Six pivots of a camera lift need a removable pin each, 1,200 a year in all. The lift works in sewage and is taken apart for service from outside, with a hexagon key.

- The pin screws into an aluminium block with an M8 thread at least 13 mm deep.
- An arm swings on it through 56 degrees, in a flanged composite bush: bore 10 mm, length 9 mm including the flange. The flange starts 0.1 mm from the block's face, and the arm's outer face is 9.1 mm from it.
- The arm must stay free when the pin is tight, and must not come off.
- Worst radial load: 330 N at the middle of the arm's thickness, about 5 mm from the block.

A tight pin and a free arm call for a shoulder. The 10 mm shank is 9.3 mm long and stops on the block's face, which leaves the arm 0.2 mm of play under the head. The head is 18 mm across and 4 mm high, so it overlaps the arm well beyond the bush. The swinging arm rubs on the head and could unscrew the pin, so the thread goes in with medium threadlocker, which a hexagon key can still undo.

The M8 thread reaches 11 mm into the block. Next to the shoulder it has a 6.4 mm undercut, 2 mm long, so that the shoulder seats fully. This is the weakest section: 330 N at 5.1 mm gives 1.7 N m, or about 66 MPa. The bush sees under 4 MPa.

The pin is turned and threaded from 303 bar, which resists the wet and machines freely at this number. A 5 mm hexagon socket is broached over a slightly deeper drilled hole, which gives the chips somewhere to go.

The model, in build123d:

```python
"""Lift pin."""

import math
from build123d import *

AFT = (1, 0, 0)
FAR = (0, 1, 0)
UP = (0, 0, 1)
CUT = Mode.SUBTRACT
ARM_Y1 = 46
PIN_D = 10
PIN_HEAD = (18, 4)
PIN_THREAD = 11
BASE_Y = 36.9


def at(point, way=UP, spin=0):
    """A place whose z runs along way."""
    return Plane(point, x_dir=FAR if way[0] else AFT, z_dir=way).location * Rot(0, 0, spin)


def polar(radius, angle):
    return radius * math.cos(math.radians(angle)), radius * math.sin(math.radians(angle))


def circle_of(diameter, count, first=45):
    return [polar(diameter / 2, first + k * 360 / count) for k in range(count)]


def outline(points):
    """A closed outline through (u, v) or (u, v, corner radius)."""
    turn = sum(p[0] * q[1] - q[0] * p[1] for p, q in zip(points, [*points[1:], points[0]]))
    with BuildSketch() as sketch:
        Polygon(*[p[:2] for p in (points if turn > 0 else points[::-1])], align=None)
        for u, v, radius in (p for p in points if len(p) > 2 and p[2]):
            fillet(sketch.vertices().sort_by_distance((u, v, 0))[0], radius)
    return sketch.sketch


def flats(across, sides):
    """A square or hexagon with a flat toward +v."""
    return outline(circle_of(across / math.cos(math.pi / sides), sides, 90 + 180 / sides))


def pad(sketch, axis, start, end, mode=Mode.ADD):
    """Extrudes a sketch between two places along an axis; it is drawn in (y, z), (x, z) or (x, y)."""
    plane, way = {"x": (Plane.YZ, AFT), "y": (Plane.XZ, FAR), "z": (Plane.XY, UP)}[axis]
    extrude(Pos(Vector(way) * min(start, end)) * plane.location * sketch, abs(end - start), dir=way, mode=mode)


def corners(profile):
    """(radius, z) of a turned section that is given as (diameter, z) or (diameter, z, chamfer)."""
    points, out = [Vector(p[0] / 2, p[1]) for p in profile], []
    for k, (point, given) in enumerate(zip(points, profile)):
        near = (points[k - 1], points[(k + 1) % len(points)])
        out += [point + (q - point).normalized() * given[2] for q in near] if len(given) > 2 else [point]
    return [(p.X, p.Y) for p in out]


def turned(profile):
    with BuildPart() as part:
        revolve(Plane.XZ * outline(corners(profile)), Axis.Z)
    return part.part


def holes(points, way, profile):
    """Holes of one section, given as (diameter, depth), in the face that looks along way."""
    tool = turned([(0, 0), *[(d, -depth) for d, depth in profile], *([(0, -profile[-1][1])] if profile[-1][0] else [])])
    with Locations(*[at(p, way) for p in points]):
        add(tool, mode=CUT)


def pin_profile(reach, shank, head, high):
    """A shoulder pin with an M8 thread."""
    return [(0, -reach), (8, -reach, 0.8), (8, -2), (6.4, -2), (6.4, 0), (PIN_D, 0), (PIN_D, shank), (head, shank), (head, shank + high, high / 4), (0, shank + high)]


LIFT_PIN = pin_profile(PIN_THREAD, ARM_Y1 + 0.2 - BASE_Y, *PIN_HEAD)
profile = LIFT_PIN

top = profile[-1][1]
with BuildPart() as part:
    add(turned(profile))
    holes([(0, 0, top)], UP, [(5, 0), (5, 5), (0, 5.9)])
    pad(flats(5.05, 6), "z", top - 3.5, top, CUT)

result = part.part
```
